Top half of a self-rolling cat toy's housing, worn under a rubber skin; 200,000 a year. Datum: ball centre, x along the axle, z up, split at z = 0.

- Outside: 46.6 mm sphere, flat ends at x = ±17.3.
- Bearings for two 6.0 mm hubs, whose flanges leave x = 15.85 to 18.55 free.
- A clear hub cap lies on each flat end; its 8.7 mm bore rings the bearing.
- Lower half: a lip 1.1 mm high, radius 21.6 to 22.3. Screws, 1.7 mm, rise 4.8 mm out of 5.6 mm posts ending at (0, ±17.9, 5.0).
- Hold down the circuit board, top at z = 11.1, free at (−11.5, ±7.6) and (5.7, ±10.5), and the gearbox's ears at x = 4.4 to 6.4, y = ±17.3 to ±19.5, top at z = 0.
- Switch: (11.3, 0, 13.6), 0.25 mm travel, 1.6 N, worked by a finger outside.
- USB-C socket at (−12.6, 0), mouth at z = 17.6, plug bodies 12.5 mm (along y) × 6.5 mm. A fingernail reaches the skin's flap from −x.
- Lamps on the board shine toward +x.

A half shell that also clamps, clicks and lets light out is a job for moulding. ABS, 1.7 mm thick, is tough enough for knocks and springy enough for a built-in button.

The button is a tongue, 4 mm wide and 13.6 mm long, with a 1 mm slit round it. Its 2 mm plunger stands 0.3 mm above the switch. It must therefore move 0.55 mm at 11.3 mm from its root, which strains it by 3 × 1.7 × 0.55 / (2 × 11.3²) = 1.1 %, safe for ABS.

Four ribs end 0.1 mm above the board, and two more hold the gearbox's ears, so neither needs a screw here. The two screws cut their own thread in 1.35 mm pilots.

The plug passes a 13 × 6.5 mm opening with a nail notch beside it. Two windows in the +x end wall let out the light; their edges lean 3 degrees, so cavity and core can shut on them without a slide. Each end wall carries half of a 6.2 mm bearing, lengthened to 2.4 mm by a boss that ends at x = ±18.4.

The model, in CadQuery:

```python
"""Upper shell."""

import math
import cadquery as cq

BALL_R = 25.0  # over the tread
DRAFT = 0.75
SLOPE = math.tan(math.radians(DRAFT))
SHUT_OFF = 3.0  # the lean of faces on which cavity and core shut
SKIN_SIDE = 19.4  # half the width of the ball
BUTTON_LAT = 29
NAIL_W, NAIL_Z = 6.0, 15.1  # a notch in skin and shell lets a fingernail under the flap's tip
SHELL_R, SHELL_WALL = 23.3, 1.7
ROOM_R = SHELL_R - SHELL_WALL
END_OUT, END_IN = 17.3, 16.0  # faces of the end walls
SHELL_BLEND = 1.0
LAP_H, LAP_W = 1.2, 0.8
JOURNAL_D, JOURNAL_PLAY = 6.0, 0.2  # the acetal hubs run greased in the end walls
BEARING_D, BEARING_X = 8.6, 18.4  # a boss on each end wall lengthens the bearing; the hub cap rings its two halves
BOSS_Y = 17.9
BOSS_Z = 5.0
TUBE_D = 5.6
BOSS_D = 3.8
RIB_T = 1.0
WINDOW_Y, WINDOW_W, WINDOW_H = 7.3, 5.6, 10.5  # light windows behind the right cap
TONGUE_X, TONGUE_W, TONGUE_SLIT, PLUNGER_D = (0.0, 13.6), 4.0, 1.0, 2.0
PLUNGER_GAP = 0.3
PORT_X, PORT_W = (-15.7, -9.2), 13.0  # takes a USB-C plug body of 12.5 x 6.5
SCREW_L = 6.0
PILOT_D = 1.35
LEAD_IN = 0.3
PORT_CLAMP_X, CASE_CLAMP_X, CASE_CLAMP_Y = (-12.8, -10.2), (4.4, 7.0), 10.5  # four ribs hold the board down
MODULE = 0.4
PINION_TEETH = 10
WHEEL_TEETH = 35
CENTRES = MODULE * (PINION_TEETH + WHEEL_TEETH) / 2
FIRST_DROP = 9.5
SECOND_AT = (math.sqrt(CENTRES**2 - (FIRST_DROP / 2) ** 2), -FIRST_DROP / 2)
MOTOR_AT = (-SECOND_AT[0], SECOND_AT[1])
END_PLAY = 0.1
EAR_X = 6.4
SLOT_PLAY = 0.1
BOARD_Z, BOARD_T = 10.1, 1.0
BOARD_TOP = BOARD_Z + BOARD_T
USB_X = -12.6
SWITCH_X = round(SHELL_R * math.sin(math.radians(BUTTON_LAT)), 1)
SWITCH_H = 2.5


def panel(x0, x1, y0, y1, z):
    """A rectangle between two corners, at height z."""
    middle = ((x0 + x1) / 2, (y0 + y1) / 2, z)
    return cq.Workplane("XY", origin=middle).rect(abs(x1 - x0), abs(y1 - y0))


def barrel(radius, half_width):
    """A ball with two flat ends, drafted towards the top: the outside or the inside of the shell."""
    top = half_width - BALL_R * SLOPE
    bottom = half_width + BALL_R * SLOPE
    ends = (
        cq.Workplane("XZ")
        .polyline([(bottom, -BALL_R), (top, BALL_R), (-top, BALL_R), (-bottom, -BALL_R)])
        .close()
        .extrude(BALL_R, both=True)
    )
    return cq.Workplane("XY").sphere(radius).rotate((0, 0, 0), (0, 1, 0), 90).intersect(ends)


def nail_notch(end):
    """The way in for a fingernail, from the left side of the ball to x = end."""
    return (
        cq.Workplane("YZ", origin=(end, 0, NAIL_Z + NAIL_W / 2))
        .rect(NAIL_W, NAIL_W)
        .extrude(-SKIN_SIDE - end)
        .edges("|X")
        .fillet(0.5)
    )


def bearing_bosses():
    return (
        cq.Workplane("XY")
        .cylinder(2 * BEARING_X, BEARING_D / 2)
        .edges("%CIRCLE")
        .chamfer(2 * END_PLAY)
        .rotate((0, 0, 0), (0, 1, 0), 90)
    )


def shell_room():
    """The hollow of the ball, rounded where the end walls meet the dome."""
    return barrel(ROOM_R, END_IN).edges().filter(lambda e: abs(e.Center().x) > END_IN - 1).fillet(SHELL_BLEND)


def half_shell():
    """The plain upper half, with its share of the lap joint."""
    upper = cq.Workplane("XY").box(4 * BALL_R, 4 * BALL_R, 2 * BALL_R, centered=(True, True, False))
    lap = cq.Workplane("XY").circle(ROOM_R + LAP_W).extrude(LAP_H).intersect(barrel(SHELL_R, END_IN))
    # the bearings, relieved at the split so that no edge scrapes the hubs
    bore = (JOURNAL_D + JOURNAL_PLAY) / 2
    relief = cq.Workplane("YZ").polygon(4, 2 * (bore + LEAD_IN)).extrude(BALL_R, both=True)
    bearings = cq.Workplane("YZ").circle(bore).extrude(BALL_R, both=True).union(relief)
    return (
        barrel(SHELL_R, END_OUT)
        .union(bearing_bosses())
        .intersect(upper)
        .cut(shell_room())
        .cut(lap)
        .cut(bearings)
    )


def rib(x0, x1, y0, y1, top):
    """A drafted rib from its free edge at z = top into the dome."""
    height = BALL_R - top
    grow = height * SLOPE
    return (
        panel(x0, x1, y0, y1, top)
        .workplane(offset=height)
        .rect(abs(x1 - x0) + 2 * grow, abs(y1 - y0) + 2 * grow)
        .loft(ruled=True)
    )


def screw_post(y):
    """The drafted post of a shell screw, from its foot into the dome."""
    return cq.Solid.makeCone(BOSS_D / 2, BOSS_D / 2 + BALL_R * SLOPE, BALL_R, cq.Vector(0, y, BOSS_Z))


inside = cq.Workplane(obj=screw_post(BOSS_Y)).union(screw_post(-BOSS_Y))
for s in (1, -1):
    y0, y1 = s * (BOSS_Y - RIB_T / 2), s * (BOSS_Y + RIB_T / 2)
    inside = (
        inside.union(rib(TUBE_D / 2 + 0.4, EAR_X + 1, y0, y1, SLOT_PLAY))  # holds the ear down
        .union(rib(0, END_IN, y0, y1, BOSS_Z + 0.5))
        .union(rib(-RIB_T / 2, RIB_T / 2, s * BOSS_Y, s * BALL_R, BOSS_Z + 0.5))
    )
    for span, y in ((PORT_CLAMP_X, s * MOTOR_AT[0]), (CASE_CLAMP_X, s * CASE_CLAMP_Y)):  # beside the USB-C port and over the gearbox
        inside = inside.union(rib(*span, y - RIB_T / 2, y + RIB_T / 2, BOARD_TOP + SLOT_PLAY))
plunger = cq.Solid.makeCone(
    PLUNGER_D / 2, PLUNGER_D / 2 + 10 * SLOPE, 10, cq.Vector(SWITCH_X, 0, BOARD_TOP + SWITCH_H + PLUNGER_GAP)
)
inside = inside.union(plunger).intersect(barrel(SHELL_R - 1, END_OUT - 0.5))

part = half_shell().union(inside)
for y in (BOSS_Y, -BOSS_Y):
    foot = cq.Vector(0, y, BOSS_Z)
    part = part.cut(cq.Workplane(obj=cq.Solid.makeCylinder(PILOT_D / 2, SCREW_L, foot)))
    part = part.cut(cq.Workplane(obj=cq.Solid.makeCone(PILOT_D / 2 + LEAD_IN, PILOT_D / 2, LEAD_IN, foot)))

tongue = panel(TONGUE_X[0] - 1, TONGUE_X[1], -TONGUE_W / 2, TONGUE_W / 2, BOARD_TOP).extrude(BALL_R)
slit = (
    panel(TONGUE_X[0], TONGUE_X[1] + TONGUE_SLIT, -TONGUE_W / 2 - TONGUE_SLIT, TONGUE_W / 2 + TONGUE_SLIT, BOARD_TOP)
    .extrude(BALL_R)
    .cut(tongue)
)
port = panel(*PORT_X, -PORT_W / 2, PORT_W / 2, BOARD_TOP).extrude(BALL_R)
part = part.cut(slit).cut(port).cut(nail_notch(USB_X))

lean = WINDOW_H * math.tan(math.radians(SHUT_OFF))
for y in (WINDOW_Y, -WINDOW_Y):
    window = (
        cq.Workplane("YZ")
        .polyline([
            (y - WINDOW_W / 2, 0),
            (y + WINDOW_W / 2, 0),
            (y + WINDOW_W / 2 - lean, WINDOW_H),
            (y - WINDOW_W / 2 + lean, WINDOW_H),
        ])
        .close()
        .extrude(BALL_R)
    )
    part = part.cut(window)

result = part
```
